Behind each of the two small motors in a robot's wrist sits a brake whose dust must be kept from magnetic encoders just behind it; the cover for it, 2,000 a year, also carries a circuit board. Measured back from the motor's rear face, the brake has a 36 mm body that ends at 8.3 mm and three ears 2.2 mm thick, to be clamped by M2.5 x 12 screws on a 43 mm circle at 30, 150 and 270 degrees into 4 mm of thread; an encoder ring of 34 mm diameter begins at 10 mm, on a 23 mm hub that reaches forward into the brake. The board lies at 14.5 mm on three 5 mm standoffs with M2.5 studs on a 52 mm circle at 0, 120 and 240 degrees, leads pass at 180 and 215 degrees, and at repair the bonded encoder ring has to come off without gripping its magnet.

There is 1.7 mm between the brake's end and the encoder ring, and the cover's floor has to fit in it. I make the floor 1 mm thick, ending at 9.5 mm, which leaves 0.5 mm to the ring. Its 24 mm bore runs 0.5 mm clear of the hub, a narrow path for dust. That bore is also smaller than the 34 mm ring, so drawing the cover back pulls the ring off by the face that looks towards the motor.

The rest is a thick ring, 58 mm outside and 36 mm inside, turned from 6061. It bears on the ears from 2.2 mm. Its width gives room for both screw circles.

The screw heads are sunk 1.5 mm. With 5.8 mm of cover and 2.2 mm of ear under the head, a 12 mm screw then has exactly 4 mm left for the motor's thread. Three M2.5 threads run right through for the standoffs.

Two slots, 6.5 mm wide, are open at the rim, so a lead that already carries its plug can be laid in from the side.

CAD program (build123d, mm):

```python
"""Wrist brake housing. The motor's rear face is at z = -41, and +z points forward, so the cover runs from z = -43.2 back to -50.5.
Angles count anticlockwise as seen from the motor."""

from types import SimpleNamespace
from build123d import *

PLAY = 0.5
DRIVE_SIZES = dict(
    prefix=("", "Wrist "), gear=("25", "17"), wrist=(False, True), roll=(False, False), last=(False, False), longer=(0, 0), taller=(0, 0),
    rim_r=(62.5, 46), spigot_r=(54, 39), race_out=(53, 38), race_in=(45, 30), neck_r=(47.5, 32.5), seal_r=(50.5, 35.5), chamber_r=(44, 31),
    top=(30, 20), dish=(20, 14), dish_r=(31, 30.5), seal_top=(16.5, 15), race_top=(12, 11), race_foot=(4, 3), recess_r=(32, 22.5),
    main_bearing=(("CRBS 908 V, 90 x 106 x 8", 135), ("CRBS 608 V, 60 x 76 x 8", 90)),
    spline_r=(42.5, 30), spline_top=(1, 0.5), spline_foot=(-7, -5.5), cup_r=(31, 21.5), cup_boss=(2.5, 1.8), plate=(5.5, 4), shaft_seal=((16, 4), (10.5, 3)),
    sensor_top=(-19, -13), sensor_foot=(-27, -19), sensor_step=(1.5, 1), hub_r=(25, 17), hub_bore=(15, 9.5), diaphragm_r=(23, 15.5),
    spoke=(14, 9), waist=(11, 7), waist_end=(37.5, 26), diamond=(4.5, 3), diamond_r=(33, 23), gauge_r=(29.5, 19.75),
    sensor_board_r=(38, 26), tab=(12, 11.5),
    shaft_r=(12.5, 7.5), shrink=(0.022, 0.017), shaft_bore=(10.75, 6.4), drift_r=(11.5, 6.8), shaft_end=(-45, -31), collar_r=(21, 14),
    front=(8, 5.2), front_bearing=((18.5, 7), (12, 5)), rear_bearing=((21, 7), (13.5, 4)),
    motor_flange=(-33, -24), stator_top=(-31.5, -22), stator_foot=(-53.5, -36), winding=(4.5, 3), motor_back=(-59.5, -41),
    rotor_bore=(18, 11.5), tail_r=(15, 10), tail_end=(-74, -52.5), tube_bearing_r=(13.5, 9), tube_r=(10, 6), tube_bore=(8.5, 5),
    brake_r=(26, 18), brake_foot=(-71, -49.5), brake_case_r=(35, 29), brake_rating=((4, 0.9), (3, 0.4)), lead_r=(30.5, 21), lead_hole=(7, 5.5),
    motor_track=((18, 22), (13.5, 17)), board=(-78, -55.5), board_r=(40, 30), tie=((25, -20), (20.5, -25)), bus=(29.5, 22), pegs=((0, 7.7, 3), (4.2, 7.5, 1.7)),
    mount=((12, 58.5, 15), (8, 42.5, 22.5)), mount_screw=((4, 25), (3, 20)),
    keep=((2, 58.5, 90), (2, 42.5, 90)), keep_screw=((3, 8), (3, 8)),
    spline=((12, 37.5, 15), (8, 27, 22.5)), spline_screw=((4, 25), (3, 18)),
    cup=((8, 20.5, 22.5), (6, 13.7, 30)), cup_screw=((4, 16), (3, 12)),
    stack=((12, 49.5, 15), (8, 34.5, 22.5)), stack_screw=((4, 20), (3, 16)),
    wave=((3, 17.5, 0), (3, 11.3, 0)), wave_screw=((3, 8), (2, 6)),
    brake=((3, 30.5, 30), (3, 21.5, 30)), brake_screw=((3, 16), (2.5, 12)),
    post=((3, 30.5, 0), (3, 26, 0)), post_screw=((3, 5), (2.5, 5)),
    output=((12, 37.5, 0), (8, 35.5, 22.5)), output_screw=((4, 12), (3, 8)),
    dowel=((3, 8), (2, 6)), output_dowel=((1, 50.5, 0), (1, 35.5, 0)), mount_dowel=((1, 58.5, 0), (1, 42.5, 0)),
)
LARGE, SMALL = (SimpleNamespace(own={}, **{name: sizes[k] for name, sizes in DRIVE_SIZES.items()}) for k in (0, 1))
MOTOR_AT = 180
BRAKE_AT = 215
BRAKE_SINK = 1.5  # the brake screws' heads are sunk so far, and their threads fill the motor housing's floor
EAR = 2.2
THREADS = {2: (0.4, 2.4, 3.8, 1.5), 2.5: (0.45, 2.9, 4.5, 2), 3: (0.5, 3.4, 5.5, 2.5), 4: (0.7, 4.5, 7, 3), 5: (0.8, 5.5, 8.5, 4), 6: (1, 6.6, 10, 5), 8: (1.25, 9, 13, 6)}
FLIP = Rot(180, 0, 0)


def half(*points):
    """Half the section of a turned shape, from corners (radius, z) or (radius, z, chamfer)."""
    corners = []
    for before, corner, after in zip(points[-1:] + points[:-1], points, points[1:] + points[:1]):
        here = Vector(corner[0], 0, corner[1])
        corners += [here + (Vector(p[0], 0, p[1]) - here).normalized() * corner[2] for p in (before, after)] if corner[2:] else [here]
    return Face(Wire.make_polygon(corners))


def circle(pattern, z, at=Location(), under=False):
    """The places of a bolt circle on the face at z, each with its z out of the work."""
    count, radius, first = pattern
    return [at * Rot(0, 0, first + 360 * k / count) * Pos(radius, 0, z) * (FLIP if under else Location()) for k in range(count)]


def cut(places, section):
    """Takes a turned shape out of the part being built, at each place."""
    tool = Solid.revolve(section, 360, Axis.Z)
    add([tool.moved(place) for place in places], mode=Mode.SUBTRACT)


def drill(places, d, depth, blind=False, above=0):
    cut(places, half((0, above), (d / 2, above), (d / 2, -depth), (0, -depth - 0.3 * d * blind)))


def clear(places, size, depth):
    drill(places, THREADS[size][1], depth)


def lead_notch(radius, width, angle):
    """A notch from that radius out through the rim."""
    with BuildSketch() as notch:
        with PolarLocations(radius + 20, 1, angle):
            RectangleRounded(40, width, 2.7)
    return notch.sketch


def brake_notches(s):
    return [lead_notch(s.brake_r - 2, s.lead_hole + 1, angle) for angle in (MOTOR_AT, BRAKE_AT)]


s = SMALL

foot, top, notches = s.brake_foot - 1, s.motor_back - EAR, brake_notches(s)
with BuildPart() as part:
    revolve(half((s.tail_r + 2, foot), (s.brake_case_r, foot, 0.4), (s.brake_case_r, top, 0.3), (s.brake_r, top, 0.3),
                 (s.brake_r, s.brake_foot), (s.tail_r + 2, s.brake_foot)), Axis.Z)
    for notch in notches:
        extrude(notch, foot, mode=Mode.SUBTRACT)
    clear(circle(s.brake, top), s.brake_screw[0], top - foot)
    drill(circle(s.brake, foot, under=True), THREADS[s.brake_screw[0]][2] + PLAY, BRAKE_SINK)
    drill(circle(s.post, top), s.post_screw[0], top - foot)

result = part.part
```
